- One sheet of the 100 mm long stator pack in a 1,500 rpm servo motor: twelve coils, eight-pole rotor, flux at 100 Hz.
- 1.2 million sheets a year, handled as finished packs.
- The pack is shrunk into an aluminium housing, bore 122 H7, heated to 180 °C. Friction alone must hold 30 N m with everything at 110 °C.
- The rotor is 72 mm across and needs 1 mm of air all round.
- Each tooth takes a coil of 32 turns of 1.25 mm wire, laid by a 2.4 mm needle that enters from the bore.
- Peak flux over the pack's length: about 1.5 mWb in a tooth, 0.85 mWb in the ring behind.
- Moulded end pieces locate by three pegs, 2.63 mm thick, on a 111 mm circle.
- Winder and shrinking fixture must find the pack's angle.

At 1.2 million sheets, a progressive die is the obvious tool, and it can join the sheets too. Six half-sheared interlocks, 1.6 mm across, press each 0.5 mm sheet into the next, so no weld or rivet is needed. M400-50A suits 100 Hz.

The flux sets the iron. A 10.5 mm tooth runs at 1.5/(10.5 × 100) = 1.4 T. The ring is about 5.5 mm deep at the slot corners and runs at 1.5 T.

The bore is 74 mm. Slot mouths are 3 mm wide, which lets the 2.4 mm needle through.

An outside of 122.2 mm gives 0.16 to 0.20 mm of interference. Aluminium outgrows steel by about 0.13 mm at 110 °C, so even the loosest pack still grips.

Interlocks and the 4 mm clocking notch lie behind teeth, away from the thin ring behind the slots. The 3 mm peg holes keep clear of that ring too, but they cut into the roots of three teeth. Each leaves 3.9 mm of iron on either side, which runs at 1.5/(7.8 × 100) = 1.9 T. That is close to saturation, but the neck is only a millimetre or two long, so it costs little flux.

CAD program (CadQuery, mm):

```python
"""Stator lamination."""

from math import cos, radians, sin
import cadquery as cq

STATOR_SEAT_D = 122
SLOTS = 12
SHEET_T = 0.5
LOCK_D, LOCK_H, LOCK_TIGHT = 1.6, 0.25, 0.02  # half-sheared interlocks, by which the dies press stator and rotor sheets into packs
STATOR_OD, STATOR_BORE = STATOR_SEAT_D + 0.2, 74  # shrunk in with the housing at 180 C; at the top of H7 it holds 300 N m at 110 C and grips to 135 C
TOOTH_W, TOOTH_FROM, TOOTH_TO, SLOT_MOUTH, TIP_T, TIP_R, SLOT_R = 10.5, 39.5, 55.5, 3, 1.2, 0.5, 1
STATOR_LOCK_PCD, PEG_PCD, PEG_D = 118.4, 111, 3  # the die's pilot holes take the end insulators' pegs
CLOCK_W, CLOCK_FLOOR = 4, 59.5  # the notch that clocks the pack in the winder and in the shrinking fixture


def polar(r, angle):
    return r * cos(radians(angle)), r * sin(radians(angle))


def circle_of(d, count, start=0):
    return [polar(d / 2, start + 360 * k / count) for k in range(count)]


def turned(points, angle):
    c, s = polar(1, angle)
    return [(x * c - y * s, x * s + y * c, *rest) for x, y, *rest in points]


PEGS = circle_of(PEG_PCD, 3)
STATOR_LOCKS = circle_of(STATOR_LOCK_PCD, 6)


def outline(points):
    """A closed outline through (x, y) or (x, y, corner radius)."""
    wire = cq.Wire.makePolygon([cq.Vector(p[0], p[1], 0) for p in points], close=True)
    for x, y, radius in (p for p in points if len(p) == 3):
        corner = min(wire.Vertices(), key=lambda v: (v.Center() - cq.Vector(x, y, 0)).Length)
        wire = wire.fillet2D(radius, [corner])
    return wire


def lamination(sheet, locks):
    """A sheet whose interlocks stand on top and press into the pits of the next."""
    pits = cq.Workplane("XY").pushPoints(locks).circle((LOCK_D - LOCK_TIGHT) / 2).extrude(LOCK_H)
    studs = cq.Workplane("XY", origin=(0, 0, SHEET_T)).pushPoints(locks).circle(LOCK_D / 2).extrude(LOCK_H)
    return sheet.cut(pits).union(studs)


HALF_SLOT = 180 / SLOTS


def flank(r, t=TOOTH_W / 2):
    """A point r along and t beside a tooth, seen from the slot that lies on the X axis."""
    return turned([(r, t)], -HALF_SLOT)[0]


def both_sides(points):
    return points + [(x, -y, *rest) for x, y, *rest in points[::-1]]


SLOT_ROOM = [(STATOR_BORE / 2 + TIP_T, -SLOT_MOUTH / 2), (*flank(TOOTH_FROM), TIP_R), (*flank(TOOTH_TO), SLOT_R)]
SLOT = both_sides([(STATOR_BORE / 2 - 2, -SLOT_MOUTH / 2), (*SLOT_ROOM[0], 0.3), *SLOT_ROOM[1:]])
CLOCK_NOTCH = [(CLOCK_W / 2, CLOCK_FLOOR, 0.3), (CLOCK_W / 2, STATOR_OD / 2 + 0.5), (-CLOCK_W / 2, STATOR_OD / 2 + 0.5), (-CLOCK_W / 2, CLOCK_FLOOR, 0.3)]

sheet = (
    cq.Workplane("XY")
    .circle(STATOR_OD / 2)
    .circle(STATOR_BORE / 2)
    .extrude(SHEET_T)
)
slot = cq.Workplane("XY").add(outline(SLOT)).toPending().extrude(SHEET_T)
for k in range(SLOTS):
    sheet = sheet.cut(slot.rotate((0, 0, 0), (0, 0, 1), HALF_SLOT + 360 * k / SLOTS))
sheet = sheet.cut(cq.Workplane("XY").pushPoints(PEGS).circle(PEG_D / 2).extrude(SHEET_T))
sheet = sheet.cut(cq.Workplane("XY").add(outline(CLOCK_NOTCH)).toPending().extrude(SHEET_T))

result = lamination(sheet, STATOR_LOCKS)
```
